The exhaust of a turboshaft engine must come off its turbine casing quickly, so a ring in two like halves holds the joint. Design one half; we use 48 a year.

- The two flanges meet in one plane. Together they are 8 mm wide at 154 mm radius and 12 mm wide at 148 mm, with straight flanks between.
- On both sides the casings continue at up to 148 mm radius. The ring must bear on the flanks only.
- The joint carries about 320 N m of bending: 145 kg of engine hangs between its front mounts and the gearbox. The power turbine's thrust also pulls it apart, with at most 0.1 × π × 135² = 5.7 kN.
- The gas inside is at about 480 °C.
- The halves go on from the side and are released with hand tools.

A wedge turns a small pull round the ring into a large force along the engine, so two screws can replace a full bolt circle. The groove has the flanges' slope of 1 in 3. It clears their tips by 0.75 mm and the casings by 1.5 mm, so only the flanks touch.

With 3 kN in each screw and a friction of 0.15, the flanks press the joint with π × 3 / tan 27° = 18 kN. Bending and thrust open it with 2 × 320 / 0.151 + 5,700 = 9.9 kN at most.

Each half ends 1 mm short of the middle plane. The 2 mm gap lets the wedge draw up before the ears meet.

The ears are 9 mm thick and 18 mm wide, with 6.6 mm holes 8 mm outside the band: 3,000 × 8 / 243 = 99 MPa.

I cut the halves from aged A-286 plate and turn the groove in both together, so their flanks match.

The commoner 304 stainless is too weak for this. The screws pull 11 mm outside the middle of the band's section, whose modulus is 88 mm³. Beside the ears this bends the band with up to 3,000 × 11 / 88 = 375 MPa, less 35 MPa from the pull itself: 340 MPa. 304 yields at 205 MPa cold and at about 95 MPa at 480 °C, which the ears' 99 MPa passes too. Aged A-286 holds about 500 MPa at this heat and grows with it much as 304 does.

The part in CadQuery (millimetres):

```python
"""Clamp half. Half of the V-band between the turbine casing and the exhaust, cut from aged A-286 plate."""

import cadquery as cq

CLEAR = {4: 4.5, 5: 5.5, 6: 6.6, 8: 9, 10: 11, 12: 13.5}
TURBINE_R = 148
CLAMP_EAR_R = 165

CLAMP_HALF, CLAMP_R, CLAMP_EAR, CLAMP_TIP_R, CLAMP_GAP = 9, TURBINE_R + 9, 10, CLAMP_EAR_R + 8, 1
CLAMP_INSIDE = [(-CLAMP_HALF, TURBINE_R + 1.5), (-5.5, TURBINE_R + 1.5), (-3.75, TURBINE_R + 6.75), (3.75, TURBINE_R + 6.75), (5.5, TURBINE_R + 1.5),
                (CLAMP_HALF, TURBINE_R + 1.5)]

inside = (
    cq.Workplane("XY")
    .polyline([*CLAMP_INSIDE, (CLAMP_HALF, 0), (-CLAMP_HALF, 0)])
    .close()
    .revolve(360, (0, 0), (1, 0))
)
ears = cq.Workplane("XY").box(2 * CLAMP_HALF, 2 * CLAMP_TIP_R, CLAMP_EAR, centered=(True, True, False))
gap = cq.Workplane("XY", origin=(0, 0, CLAMP_GAP))
below = gap.rect(4 * CLAMP_HALF, 3 * CLAMP_TIP_R).extrude(-CLAMP_TIP_R)
holes = gap.pushPoints([(0, -CLAMP_EAR_R), (0, CLAMP_EAR_R)]).circle(CLEAR[6] / 2).extrude(CLAMP_EAR)

clamp = (
    cq.Workplane("YZ")
    .circle(CLAMP_R)
    .extrude(CLAMP_HALF, both=True)
    .union(ears)
    .cut(inside)
    .cut(below)
    .cut(holes)
)

result = clamp
```
